This cover closes the gearbox in the left wheel arm of a cleaning robot and carries the outer ends of its gear pins. Datum: the arm's pivot axis, x toward the wheel's axle, z outward from the motor's mounting face. The case's open rim lies at z 9.3 and follows arcs of 7.5 mm radius at (0, 0), 21.2 at (64, 0) and 13.3 at (18, 12). Its bosses take 2.2 mm screws at (9.5, -3), (35, 20.5), (81, 14.3) and (84.1, -9.4).

Two 2 mm pins end at z 10.4: one at (23.8, 0.4), pushing sideways with up to 12 N, and one at (40.8, 0.8), with 25 N. The gear on the second ends at z 8.7, and its moulding gate lies 4.5 mm off its axis. The arm swings 29° on a fixed 4 mm pin at (0, 0), against a thrust rib at z 12.7. Elsewhere keep below z 13.5. Hair and dust outside, grease inside. 300,000 a year.

The cover has to hold two pins in line under load, so it is glass-filled nylon, injection moulded: a flat plate 1.5 mm thick on the case's outline, with ears for the two outer screws.

The plate alone is too thin for blind pin holes. A 4.6 mm boss, 1.1 mm high, backs each pin, and the 2.05 mm holes stop at z 10.5, just past the pins' ends. At the harder loaded pin 25 N bears on 2 × 1.5 mm, or 8 MPa.

Around that pin a 4.4 mm collar stands 0.4 mm into the case. The gear runs against it with 0.2 mm of play, and its gate, further out, stays clear of the plate.

At the pivot an 8 mm boss rises to z 12.5, 0.2 mm short of the thrust rib, and lengthens the bearing on the pin to 3.2 mm. Its bore is 4.2 mm. All features draw along one axis, so the mould needs no slides.

CAD program (build123d, mm):

```python
"""Left gear cover."""

from functools import cache
from math import acos, atan2, cos, degrees, dist, radians, sin
from build123d import *

DRAFT = 1
FINE_DRAFT = 0.6
SMALL_BOSS = 4.6
SMALL_CLEAR = 2.5
ARM_END_R = 21.2
ARM_LENGTH = 64
PIVOT_PIN = 4
CASE_DEPTH, CASE_COVER, ARM_SPAN = 9.3, 1.5, (-23.7, 12.5)
FINE = 0.5
COARSE = 0.8
PINION_Z, FIRST_Z, SECOND_Z, FINAL_Z = 12, 40, 56, 46  # teeth, 59.6:1
COLLAR_D = 4.4
SECOND_COLLAR = 0.4
GEAR_PIN = 2
GEAR_PIN_Z = 0.4
WHEEL_MOTOR_AT, SECOND_GEAR_ANGLE = (18, 12), 178


def polar(r, angle, about=(0, 0)):
    return about[0] + r * cos(radians(angle)), about[1] + r * sin(radians(angle))


def heading(a, b):
    return degrees(atan2(b[1] - a[1], b[0] - a[0]))


def meet(a, ra, b, rb, side=1):
    """The point ra from a and rb from b, on the left (1) or right (-1) of the line from a to b."""
    d = dist(a, b)
    return polar(ra, heading(a, b) + side * degrees(acos((ra ** 2 + d ** 2 - rb ** 2) / (2 * ra * d))), a)


def disc(d, at=(0, 0)):
    with BuildSketch() as sketch:
        with Locations(tuple(at)):
            Circle(d / 2)
    return sketch.face()


def rect(x0, x1, y0, y1, r=0):
    with BuildSketch() as sketch:
        with Locations(((x0 + x1) / 2, (y0 + y1) / 2)):
            RectangleRounded(abs(x1 - x0), abs(y1 - y0), r) if r else Rectangle(abs(x1 - x0), abs(y1 - y0))
    return sketch.face()


def belt(*wheels):
    """The outline of a band laid anticlockwise round circles (x, y, r); a negative r bends it inward."""
    pairs = list(zip(wheels, wheels[1:] + wheels[:1]))
    normals = [heading(a, b) - degrees(acos((a[2] - b[2]) / dist(a[:2], b[:2]))) for a, b in pairs]
    with BuildSketch() as sketch:
        with BuildLine():
            for (a, b), n, m in zip(pairs, normals, normals[1:] + normals[:1]):
                Line(polar(a[2], n, a), polar(b[2], n, b))
                wrap = (m - n) % 360 - (360 if b[2] < 0 else 0)
                ThreePointArc(*[polar(b[2], n + wrap * k / 2, b) for k in range(3)])
        make_face()
    return sketch.face()


def merged(*outlines, less=(), within=None, r=0):
    """Outlines added up, less others, kept within another, with their sharp corners rounded."""
    with BuildSketch() as sketch:
        add(list(outlines))
        if less:
            add(list(less), mode=Mode.SUBTRACT)
        if within:
            add(within, mode=Mode.INTERSECT)
        if r:
            turn = lambda v: [e.tangent_at(0 if (e @ 0 - Vector(v)).length < 1e-4 else 1) for e in sketch.edges() if min((e @ t - Vector(v)).length for t in (0, 1)) < 1e-4]
            fillet([v for v in sketch.vertices() if len(t := turn(v)) == 2 and abs(t[0].dot(t[1])) < 0.999], r)
    return sketch.face()


def prism(outline, z0, z1, taper=DRAFT, on=Plane.XY, end=0, root=0):
    """The outline at z0, drawn to z1 and narrowing by the taper on the way. end rounds its far edge; root is its fillet to the face that it stands on."""
    way = (0, 0, 1 if z1 > z0 else -1)
    with BuildPart() as block:
        extrude(outline, amount=abs(z1 - z0), dir=way)
        if taper:
            draft([face for face in block.faces() if abs(face.normal_at().Z) < 0.5], Plane((0, 0, 0), z_dir=way), taper)
        if end:
            fillet(block.faces().sort_by(Axis((0, 0, 0), way))[-1].edges(), end)
        if root:
            extrude(rect(-200, 200, -200, 200), amount=-1, dir=way)
            fillet(block.faces().sort_by(Axis((0, 0, 0), way)).filter_by(Plane.XY)[1].inner_wires()[0].edges(), root)
            split(bisect_by=Plane((0, 0, 0), z_dir=way))
    return on.location * Pos(0, 0, z0) * block.part


def pad(outlines, z0, z1, taper=DRAFT, on=Plane.XY, mode=Mode.ADD, **radii):
    add([prism(o, z0, z1, taper, on, **radii) for o in (outlines if isinstance(outlines, list) else [outlines])], mode=mode)


def pocket(outlines, z0, z1, taper=DRAFT, on=Plane.XY, **radii):
    pad(outlines, z0, z1, taper, on, Mode.SUBTRACT, **radii)


def posts(places, d, z0, z1, taper=DRAFT, on=Plane.XY, **radii):
    pad([disc(d, at) for at in places], z0, z1, taper, on, **radii)


def holes(places, d, z0, z1, taper=0, on=Plane.XY, **radii):
    pocket([disc(d, at) for at in places], z0, z1, taper, on, **radii)


def centres(module, *counts):
    return module * sum(counts) / 2


FINE_STAGE = centres(FINE, PINION_Z, FIRST_Z)
AXLE_AT = (ARM_LENGTH, 0)
SECOND_AT = polar(centres(COARSE, PINION_Z, FINAL_Z), SECOND_GEAR_ANGLE, AXLE_AT)
FIRST_AT = meet(WHEEL_MOTOR_AT, FINE_STAGE, SECOND_AT, centres(FINE, PINION_Z, SECOND_Z), -1)
CASE_SCREWS = [(9.5, -3), (35, 20.5), *[polar(ARM_END_R + 1, a, AXLE_AT) for a in (40, -25)]]


def arm_outline():
    return belt((0, 0, 7.5), (*AXLE_AT, ARM_END_R), (*WHEEL_MOTOR_AT, 13.3))


def arm_with_ears():
    return merged(arm_outline(), *[disc(SMALL_BOSS + 0.6, at) for at in CASE_SCREWS[2:]], r=1)


@cache
def make_left_gear_cover():
    top = CASE_DEPTH + CASE_COVER
    with BuildPart() as part:
        pad(arm_with_ears(), CASE_DEPTH, top, FINE_DRAFT)
        posts([(0, 0)], 8, top, ARM_SPAN[1])
        holes([(0, 0)], PIVOT_PIN + 0.2, CASE_DEPTH, ARM_SPAN[1], FINE_DRAFT)
        posts([FIRST_AT, SECOND_AT], 4.6, top, top + 1.1)
        posts([SECOND_AT], COLLAR_D, CASE_DEPTH, CASE_DEPTH - SECOND_COLLAR)
        holes([FIRST_AT, SECOND_AT], GEAR_PIN + 0.05, CASE_DEPTH - SECOND_COLLAR, GEAR_PIN_Z + 10.1)
        holes(CASE_SCREWS, SMALL_CLEAR, CASE_DEPTH, top)
    return part.part


result = make_left_gear_cover()
```
